A data port on the top edge of a caliper's read head needs a cover that a fingernail can remove and that doesn't fall off in a pocket. The opening is 10.8 mm wide and runs through the 2.4 mm thick wall over the head's full 17.2 mm depth, with the wall's front corner bevelled at 45°; behind it, 9.0 to 10.4 mm from the head's back, lies a socket 6.4 mm wide between two cheeks that end 4.9 mm in from the wall's inner face, with free room beyond. Dust is the only thing to keep out, and 200,000 are wanted yearly.

The socket itself can hold the cover, so no extra catch is needed in the wall. Two prongs, 7 mm long and 1.1 mm wide, slide in along the cheeks, and a 0.35 mm bead on each clicks behind the cheek's end.

The beads have 45° backs, which lets them release. Each prong bends by about 0.23 mm with 1.5 N, so pulling the cover takes some 3 to 5 N, depending on friction, which is ample for so light a cover.

The plate is 10 mm wide, leaving a 0.4 mm seam, and follows the wall's bevel. Six ribs, 0.35 mm proud, run over the top and down the bevel for grip. A notch under the back end, 2.5 mm long and 1.3 mm deep, takes the nail. It is moulded in ABS, which limits the beads' height. With 5.25 mm from root to bead, each click strains the root by 1.5 × 1.1 × 0.23 / 5.25² = 1.4%; a cover that comes off again and again should stay under some 1.5%. Beads of 0.55 mm would hold harder, but they would bend the prongs by 0.43 mm and strain them 2.4%, which is about where ABS yields.

The part in OpenSCAD (millimetres):

```openscad
/*
Port cover, drawn in its place on the caliper.

z points to the head's front, and the head's back is at z = -8. y points out of the top edge,
and the cover's inner face is at y = 12.5.
*/

$fn = 96;

DRAFT = 0.5;
FIT = 0.1;  // clearance a side between mouldings at rest
PLAY = 0.25;  // clearance a side round what moves or is cut
BACK_Z = -8;
GUIDE_PLAY = 0.2;  // the read head's play on the caliper's beam; here it only helps to set the circuit board's height
LIP_Z = GUIDE_PLAY / 2;
RAIL_Z = LIP_Z + FIT;  // the back of the circuit board, which is the socket's floor
HEAD_X1 = 60.5;
HEAD_Y = 14;
FACE_Z = 9.2;
WALL = 1.4;
CEILING_Z = FACE_Z - WALL;
ROOM_Y = HEAD_Y - WALL;
BROW_Y = 15;
CHAMFER_Y = 12.7;  // the top edge's bevel begins here
BOARD_T = 0.8;
BOARD_TOP = RAIL_Z + BOARD_T;
CELL_H = 3.2;
CELL_Z = CEILING_Z - CELL_H;
TRAY_T = 1;
TRAY_Z = CELL_Z - FIT - TRAY_T;
SHELF_T = 1;
SHELF_Z = TRAY_Z - FIT - SHELF_T;
PORT_X = 50;
PORT_W = 10;
PORT_RIBS = 6;
PORT_RIB_PITCH = 1.2;
PORT_RIB_H = 0.35;
PORT_Y = ROOM_Y - FIT;  // the cover's inner face
NAIL_L = 2.5;  // the nail notch at the cover's back
NAIL_W = 1.3;
SOCKET_Y = 7.6;  // a socket guides the plug over the pads
SOCKET_W = 6.4;
PRONG_Z = BOARD_TOP + FIT;  // the cover's two prongs
PRONG_L = 7;
PRONG_T = 1.1;
BEAD = 0.35;  // higher beads overstrain the prongs
BEAD_BACK = 45;
EPS = 0.001;


// Extrudes a convex outline up, or down if h is negative, and narrows it by the draft
module drafted(h) {
    mirror([0, 0, h < 0 ? 1 : 0])
        hull() {
            linear_extrude(EPS)
                children();
            translate([0, 0, abs(h) - EPS])
                linear_extrude(EPS)
                    offset(delta = -abs(h) * tan(DRAFT))
                        children();
        }
}

// What the bevel along the top edge takes off
module brow_bevel(proud = 0) {
    y = CHAMFER_Y + proud;
    reach = HEAD_Y / 2;
    rotate([90, 0, 90])
        linear_extrude(HEAD_X1)
            polygon([
                [y - reach, FACE_Z + reach],
                [y + reach, FACE_Z - reach],
                [y + reach, FACE_Z + reach]
            ]);
}

// A row of blocks, drafted both ways from the prongs' back and bevelled; proud ones are rooted inside the plate
module bars(proud, width, count) {
    root = PORT_Y + proud / 2;
    difference() {
        for (i = [0 : count - 1], z = [FACE_Z - PLAY, BACK_Z + proud])
            translate([PORT_X + (i - (count - 1) / 2) * PORT_RIB_PITCH - width / 2, root, PRONG_Z])
                drafted(z - PRONG_Z)
                    square([width, BROW_Y + proud - root]);
        brow_bevel(proud);
    }
}

// The right-hand prong, with x from the cover's middle and z from the prong's back
module prong() {
    side = SOCKET_W / 2 - FIT;
    crest = SOCKET_Y - BEAD / tan(BEAD_BACK);
    tip = PORT_Y - PRONG_L;
    prong_h = SHELF_Z - FIT - PRONG_Z;

    // Stem
    translate([side - PRONG_T, crest, 0])
        drafted(prong_h)
            square([PRONG_T, PORT_Y + FIT - crest]);

    // Bead
    drafted(prong_h)
        polygon([
            [side - PRONG_T, SOCKET_Y + PRONG_T / tan(BEAD_BACK)],
            [side - PRONG_T, tip],
            [side - PLAY, tip],
            [side + BEAD, crest - PLAY],
            [side + BEAD, crest]
        ]);
}

module cover() {
    difference() {
        // The plate, flush with the housing's bevel, then its grip ribs, which run over the top and down the bevel
        union() {
            bars(0, PORT_W, 1);
            bars(PORT_RIB_H, PORT_RIB_PITCH / 2, PORT_RIBS);
        }

        // Nail notch under its back end
        translate([PORT_X - PORT_W, 0, BACK_Z - EPS])
            drafted(NAIL_L + EPS)
                square([2 * PORT_W, PORT_Y + NAIL_W]);
    }

    // Two prongs slide into the data socket, and their beads click behind its cheeks
    for (m = [0, 1])
        translate([PORT_X, 0, PRONG_Z])
            mirror([m, 0, 0])
                prong();
}

cover();
```
